The camera under our toy quadcopter sits in a case of two halves, split level through the lens axis. Yours is the upper half. Datum: centre of the lens block, on that axis.

The flat belly lies 5 mm up; in the middle it ends about level with the datum, and the nose slopes up ahead of it. The lower half's rim is 34 mm wide and runs from a bowed front, 4 mm ahead, to 18.2 mm aft. Its towers for two 1.4 mm closing screws end 1.1 mm below the axis, 9 mm to each side and 1.4 mm aft.

The lens block is 8 mm wide, 4 mm long and 7 mm high; its 7 mm barrel reaches 7.7 mm forward. The video board lies from 0.5 to 1.3 mm up. Two 1.7 mm screws come up through it into the belly, 12.5 mm to each side and 12 mm aft. Its plug, 5.5 mm wide and 3.2 mm long, stands 4 mm left and 9 mm aft, and goes up into the body.

In a fall the 5 g camera pulls with 5 N. 100,000 a year.

Two sets of screws do separate jobs. The closing screws bite into bosses that reach down past the rim to the lower half's towers, so the camera is a finished unit before it meets the aircraft. The longer screws only pass through. Round them stand 3.4 mm bosses that end on the video board, so tightening clamps the board between the halves and the load goes straight up into the belly.

The top is flat and lies against the belly. Only the bezel stands 0.2 mm above it; that begins 2.5 mm ahead of the datum, where the nose has already risen about 1 mm. A 6.6 x 4.2 mm opening lets the plug through. Two ribs end 0.1 mm above the lens block, which keeps it down without holding the case open.

At the front is half of an oval bezel, with half of a 7.2 mm bore for the barrel. The mould's core forms that half bore without a slide, because the case splits on the lens axis.

It is injection moulded in polypropylene with walls of about 0.8 mm; 5 N shared by two screws asks for no more.

CAD program (CadQuery, mm):

```python
"""Camera top. The origin is the aircraft's: the centre of the lens block lies at (0, -30, 54), with the nose toward -y, left toward +x and up +z."""

import math
import cadquery as cq

WALL = 0.9
DRAFT = 1.0
BELLY = 59
BIG_HOLE = 1.9
BIG_BOSS = 3.4
SMALL_PILOT = 1.1
SMALL_BOSS = 3.1
PLAY = 0.2                      # across a moulded locating fit
HOLD_GAP = 0.1                  # under a rib that holds a part down, so that the seam still shuts
CAMERA_HALF = 17
CAMERA_FRONT = -34
CAMERA_CORNER = -29
CAMERA_REAR = -11.8
LENS_Z, LENS_D, BEZEL, BEZEL_RING, BEZEL_Y = 54, 7, (13.5, 10.4), (9.2, 1), -38
CAMERA_SCREWS, CAMERA_SEAT = [(-12.5, -18), (12.5, -18)], 53.6
CASE_WALL, CASE_SCREWS, CASE_SEAT = 0.8, [(-9, -28.6), (9, -28.6)], 52
WIFI = (30, 12.5, 0.8)
WIFI_SOCKET = (4, -21)
SENSOR, SENSOR_Y = (8, 4, 7), -30
SENSOR_RIB, SENSOR_RIB_AT = 0.7, 2.5


def tan(degrees):
    return math.tan(math.radians(degrees))


def pin(d, tip, root, draft=DRAFT):
    """An upright boss: d across at the height tip, widening toward root."""
    profile = [(0, tip), (d / 2, tip), (d / 2 + abs(root - tip) * tan(draft), root), (0, root)]
    return cq.Workplane("XZ").polyline(profile).close().revolve(360, (0, 0), (0, 1))


def rod(d, y0, y1, z):
    """A cylinder along y."""
    return cq.Workplane("XZ", origin=(0, y1, z)).circle(d / 2).extrude(y1 - y0)


def camera_form(levels):
    """The camera's case through (height, inset) levels: a box with a bowed front."""
    def outline(z, inset):
        x = CAMERA_HALF - inset
        wire = (
            cq.Workplane("XY", origin=(0, 0, z))
            .moveTo(-x, CAMERA_CORNER + inset / 2)
            .threePointArc((0, CAMERA_FRONT + inset), (x, CAMERA_CORNER + inset / 2))
            .lineTo(x, CAMERA_REAR - inset)
            .lineTo(-x, CAMERA_REAR - inset)
            .close()
            .val()
        )
        plan = cq.Face.makeFromWires(wire)
        return plan.fillet2D(3.5 - inset, plan.Vertices()).outerWire()
    return cq.Workplane(obj=cq.Solid.makeLoft([outline(z, inset) for z, inset in levels], True))


def bezel_oval(inset, rear):
    """The oval boss round the lens, or what lies so far inside it."""
    return (
        cq.Workplane("XZ", origin=(0, rear, LENS_Z))
        .ellipse(BEZEL[0] / 2 - inset, BEZEL[1] / 2 - inset)
        .extrude(rear - BEZEL_Y - BEZEL_RING[1] - inset)
    )


# the upper half of the lens bezel
bezel = (
    bezel_oval(0, CAMERA_FRONT + 1.5)
    .edges("<Y").fillet(0.5)
    .union(rod(BEZEL_RING[0], BEZEL_Y, CAMERA_FRONT, LENS_Z))
    .edges("<Y").fillet(0.5)
    .intersect(cq.Workplane("XY", origin=(0, BEZEL_Y, LENS_Z)).box(20, 20, 10, centered=(True, True, False)))
)

room = (
    cq.Workplane("XY")
    .add(camera_form([(LENS_Z - 1, CASE_WALL - 0.04), (BELLY - CASE_WALL, CASE_WALL + 0.18)]))
    .add(bezel_oval(1, CAMERA_FRONT + 2.4))
    .add(rod(LENS_D + PLAY, BEZEL_Y - 1, SENSOR_Y, LENS_Z))
)
top = camera_form([(LENS_Z, 0), (BELLY, 0.2)]).union(bezel).cut(room)

board_top = CAMERA_SEAT + WALL + WIFI[2]
for x, y in CAMERA_SCREWS:
    top = top.union(pin(BIG_BOSS, board_top, BELLY - 0.4).translate((x, y, 0)))
top = top.cut(
    cq.Workplane("XY", origin=(0, 0, LENS_Z))
    .pushPoints(CAMERA_SCREWS).circle(BIG_HOLE / 2).extrude(BELLY + 1 - LENS_Z)
)

for x, y in CASE_SCREWS:                                    # these close the case round the lens
    top = top.union(pin(SMALL_BOSS - 0.2, CASE_SEAT + WALL, BELLY - 0.4).translate((x, y, 0)))
top = top.cut(
    cq.Workplane("XY", origin=(0, 0, CASE_SEAT))
    .pushPoints(CASE_SCREWS).circle(SMALL_PILOT / 2).extrude(BELLY - CASE_WALL - CASE_SEAT)
)

# ribs that hold the lens module down in its pocket
rib_root = BELLY - 0.4
rib_height = rib_root - (LENS_Z + SENSOR[2] / 2 + HOLD_GAP)
spread = 2 * rib_height * tan(DRAFT)
for x in (SENSOR_RIB_AT, -SENSOR_RIB_AT):
    top = top.union(
        cq.Workplane("XY", origin=(x, SENSOR_Y, rib_root))
        .rect(SENSOR_RIB + spread, SENSOR[1] + spread)
        .extrude(-rib_height, taper=DRAFT)
    )

top = top.cut(
    cq.Workplane("XY", origin=(*WIFI_SOCKET, LENS_Z))
    .rect(6.6, 4.2).extrude(60 - LENS_Z)
)

result = top
```
